This closes the inner side of a scrubbing robot's wheel motor, carries the wheel's main bearing and drives the brake disc. From its joint with the hub (positive into the wheel), it centres in a 150 mm bore and meets six M4 threads on a 160 mm circle; a 6004 bearing (42 mm outside) lies at 1.5 to 13.5, a 35 × 7 mm shaft seal at −6 to 1, and the brake disc at 6 to 9, with a 52.4 mm bore and six slots 6 mm wide reaching 29.3 mm radius, inside a fixed brake body of 60 mm bore. The fixed wheel bracket is at −8 and the motor's windings, which reach 67.3 mm radius, begin at 2; the bearing takes 510 N, the brake 12 N·m, the motor warms it to 80 °C, and 4,000 are needed yearly.

Bearing tube, brake drivers and lid come in one casting. At 4,000 a year a die for A380 pays, since the six drivers would otherwise be milled one by one.

The disc is 168 mm across and 4 mm thick, which keeps it clear of the windings by 2 mm. A low spigot of 149.96 mm centres it in the hub. The screw holes are 4.5 mm, so the spigot sets the position, not the screws.

The bearing seat is turned to 41.975 mm in a tube with a wall of 4.6 mm. Aluminium outgrows steel by about 0.025 mm here at 80 °C, which uses up the press fit, so retaining compound holds the ring. The seal's 35 mm seat lies behind a shoulder.

Six drafted dogs stand round the tube, out to 29 mm radius, inside the brake body. If they share 12 N·m evenly, each pushes with about 73 N.

The model, in FreeCAD:

```python
"""Hub cover. The joint with the hub lies at z = 8, and z runs into the wheel."""

import math
import FreeCAD as App
import Part
from FreeCAD import Vector


def sin(angle):
    return math.sin(math.radians(angle))


def cos(angle):
    return math.cos(math.radians(angle))


def tan(angle):
    return math.tan(math.radians(angle))


def around(radius, count, start=0):
    return [(radius * cos(start + 360 * k / count), radius * sin(start + 360 * k / count)) for k in range(count)]


def outline(points):
    """A closed sketch through (u, v) or (u, v, corner radius)."""
    corners, edges = [], []
    for k, point in enumerate(points):
        before, here, after = (Vector(p[0], 0, p[1]) for p in (points[k - 1], point, points[(k + 1) % len(points)]))
        r = point[2] if len(point) > 2 else 0
        if r:
            a, b = (before - here).normalize(), (after - here).normalize()
            half = math.degrees(a.getAngle(b)) / 2
            cut = r / tan(half)
            middle = here + (a + b).normalize() * (r / sin(half) - r)
            corners.append((here + a * cut, middle, here + b * cut))
        else:
            corners.append((here, None, here))
    for k, (start, middle, stop) in enumerate(corners):
        if middle is not None:
            edges.append(Part.Arc(start, middle, stop).toShape())
        edges.append(Part.LineSegment(stop, corners[(k + 1) % len(corners)][0]).toShape())
    return Part.Face(Part.Wire(edges))


def rect(u0, u1, v0, v1, z):
    return Part.makePolygon([Vector(u0, v0, z), Vector(u1, v0, z), Vector(u1, v1, z), Vector(u0, v1, z), Vector(u0, v0, z)])


def turned(profile):
    """The (radius, z) profile revolved about z."""
    return outline(profile).revolve(Vector(0, 0, 0), Vector(0, 0, 1), 360)


def holes(z, points, d, depth):
    """Holes from height z upwards."""
    return [Part.makeCylinder(d / 2, depth, Vector(x, y, z)) for x, y in points]


HOT_TIGHT = 0.025
ROTOR_R = 75
HUB_COVER = [(17.5, 2), (24.5, 2), (25, 4), (83.8, 4), (84, 8), (ROTOR_R - 0.02, 8), (ROTOR_R - 0.02, 10), (74.5, 10.5), (71, 10.5), (70.7, 8, 1), (26, 8, 1.5), (25.6, 21.5), (21.5, 21.5),
             (21 - HOT_TIGHT / 2, 21), (21 - HOT_TIGHT / 2, 9.5), (17.5, 9.5)]
HUB_SCREWS = around(80, 6)
DOGS = 6
DOG_R = 29
DOG_W = 6


def brake_dogs():
    first = rect(24, DOG_R, -DOG_W / 2, DOG_W / 2, 7)
    last = rect(24, DOG_R - 0.3, 0.25 - DOG_W / 2, DOG_W / 2 - 0.25, 7 + 12.5)
    dog = Part.makeLoft([first, last], True, True)
    return [dog.rotated(Vector(0, 0, 0), Vector(0, 0, 1), 360 * k / DOGS) for k in range(DOGS)]


cover = turned(HUB_COVER).multiFuse(brake_dogs()).removeSplitter()
cover = cover.cut(holes(4, HUB_SCREWS, 4.5, 4))

result = cover
Part.show(result)
```
